We need the pivot barrel that joins a plier jaw to its handle and also carries two folding blades. 100,000 a year.

From the seat under the barrel's head, the stack is:
- blade, 0 to 2.28 mm
- washer, to 2.58
- handle wall, to 3.79
- jaw boss, 9.1 mm long in a 9.25 mm space, to 13.04
- wall, to 14.25
- washer, to 14.55
- blade, to 16.83

Blades, walls and jaw have 5.0 mm holes. An M3 screw, 6 mm long under its head, lands on the last blade and must be able to take up all side play.

The hand's squeeze puts 2.4 kN across the pivot, from the jaw to the two walls. The blades' locks lose travel with every hundredth of play in the holes. A similar pivot lies 17.4 mm away when the tool is folded. The tool gets wet and is oiled now and then.

Play in the holes is the critical point, so the shank is ground centreless to 4.95 mm, which leaves 0.05 mm in a 5.0 mm hole.

Each wall passes 1.2 kN. At the screw end the barrel is hollow, with 12.2 mm2 round the M3 thread, so the shear is 1,200 / 12.2 = 98 MPa. The bearing on a wall is 1,200 / (1.21 x 4.95) = 200 MPa. That is close to the yield of fully soft 304 stainless, but drawn wire bears more. I therefore cold head it from 304 wire, then drill, tap, grind and passivate it.

The shank is 16.13 mm long, 0.7 mm short of the stack. The screw's head so always lands on the blade and never on the barrel. The thread is 7 mm deep, enough for the 5.3 mm of screw that enters.

The head is 12.8 mm across, to steady the blade, and has a T10 recess to hold it while the screw is set.

The part in FreeCAD (millimetres):

```python
"""Front barrel."""

from math import cos, radians, sin

import FreeCAD as App
import Part
from FreeCAD import Vector

SHEET, LONG_T, SHORT_T, WASHER_T = 1.21, 2.28, 1.9, 0.3  # strip gauges
STACK, SIDE_PLAY = 2 * SHORT_T + 2.5 * WASHER_T, 0.15  # half the jaw boss's length, and the boss's whole play between the walls, which the pivot screw takes up
INNER = STACK + SIDE_PLAY / 2
WALL = INNER + SHEET
BLADE = WALL + WASHER_T
FRONT_SEAT = BLADE + LONG_T
BARREL_D = 4.95
THREAD = 3
THREAD_DEPTH = 7
BARREL_GAP, BARREL_CHAMFER = 0.7, 0.15  # even a long barrel in a thin stack ends short of its screw's head, which so sets the side play
FRONT_BARREL_L = 2 * FRONT_SEAT - BARREL_GAP
FRONT_HEAD = (12.8, 8.6, 2.5, 0.8)
T10 = (2.8, 1)


def six_lobe(across, z):
    return [Vector(across / 2 * r * cos(radians(60 * k + a)), across / 2 * r * sin(radians(60 * k + a)), z) for k in range(6) for a, r in ((-9, 1), (9, 1), (21, 0.74), (39, 0.74))]


def headed_pin(head, shank, length, lead):
    across, top, height, rim = head
    tip = Part.makeCone(shank / 2 - lead, shank / 2, lead, Vector(0, 0, -length))
    body = Part.makeCylinder(shank / 2, length - lead, Vector(0, 0, lead - length))
    flange = Part.makeCylinder(across / 2, rim)
    crown = Part.makeCone(across / 2, top / 2, height - rim, Vector(0, 0, rim))
    return tip.multiFuse([body, flange, crown]).removeSplitter()


head = FRONT_HEAD
shank = BARREL_D
length = FRONT_BARREL_L
recess = T10

pin = headed_pin(head, shank, length, BARREL_CHAMFER)
lobes = six_lobe(recess[0], head[2])
drive = Part.Face(Part.makePolygon(lobes + lobes[:1])).extrude(Vector(0, 0, -recess[1]))

barrel_end = Vector(0, 0, -length)
thread = Part.makeCylinder(THREAD / 2, THREAD_DEPTH, barrel_end)
pilot = Part.makeCylinder(THREAD / 2 - 0.25, THREAD_DEPTH + 1.5, barrel_end)

result = pin.cut(drive).cut(thread).cut(pilot)
Part.show(result)
```
